- Carries the turning bell of a small motor in two ball bearings and centres the propeller.
- Datum: lower face of the lower bearing, z up.
- Bearings: 1.5 mm bore, inner rings at 0 to 2 and 7.7 to 9.7. A 0.3 mm washer lies on each outer face.
- Bell cap: 2.0 mm reamed bore, z = 10.3 to 12.5, pressed on from above.
- Propeller: 1.48 mm bore from z = 12.5 to 17.5. Screws join it to the bell, so drive torque bypasses this part.
- Below: an E-clip for a 1.2 mm groove, 0.3 thick, in a 5 mm hole.
- Thrust lifts the bell with 0.9 N. Speed up to 47,000 rpm; end float 0.1 mm.
- Yearly need: 12,000.

Bearing fits and wear call for a hard, round journal, so 420 stainless is turned soft, hardened and ground to 1.49 mm. The shaft is 18 mm long and stands 4.1 mm into the propeller, where 0.01 mm of interference makes a light push fit.

A collar 2.8 mm across and 0.3 thick stops the bell cap. Above it the 2.015 mm seat presses into the cap's 2.0 bore. The collar's lower face and the clip groove's lower flank are 10.7 mm apart and are cut in one chucking. Bearings, washers and clip take 10.6, which leaves the 0.1 mm float whatever the press does.

The groove is 0.5 mm wide, the narrowest blade we use, and its lower flank holds the clip. At its 1.2 mm core the thrust gives under 1 MPa. Both ends have 0.15 mm lead-ins.

The model, in build123d:

```python
"""Motor shaft."""

from build123d import *

MOTOR_H = 12.5
TUBE_H = 9.7
SHAFT_D = 1.5
SHAFT_LOW, SHAFT_TOP, SHAFT_PLAY = -1.4, 16.6, 0.01
COLLAR_D, COLLAR_T, END_FLOAT = 2.8, 0.3, 0.1  # the cap is pressed home on the collar; collar and groove set the end float
WASHER_T = 0.3
CLIP_T = 0.3
GROOVE_D = 1.2
GROOVE_W = 0.5  # the narrowest blade, where the standard has 0.34; the lower flank holds the clip
PRESS = 0.015
COLLAR_Z, GROOVE_Z = TUBE_H + WASHER_T, -WASHER_T - CLIP_T - END_FLOAT
CAP_FLOOR = COLLAR_Z + COLLAR_T
CAP_BORE, SEAT_TOP = 2, MOTOR_H - 0.1
LEAD_IN = 0.15

journal, seat = (SHAFT_D - SHAFT_PLAY) / 2, (CAP_BORE + PRESS) / 2
with BuildPart() as shaft:
    with BuildSketch(Plane.XZ) as section:
        for radius, low, high in ((journal, SHAFT_LOW, SHAFT_TOP), (COLLAR_D / 2, COLLAR_Z, CAP_FLOOR), (seat, CAP_FLOOR, SEAT_TOP)):
            with Locations((0, low)):
                Rectangle(radius, high - low, align=Align.MIN)
        chamfer([v for v in section.vertices() if v.X > 0.1 and not SHAFT_LOW + 1 < v.Y < SHAFT_TOP - 1 or v.X > SHAFT_D / 2 and v.Y > CAP_FLOOR + 1], LEAD_IN)
        with Locations((GROOVE_D / 2, GROOVE_Z)):
            Rectangle(journal, GROOVE_W, align=Align.MIN, mode=Mode.SUBTRACT)
    revolve()

result = shaft.part
```
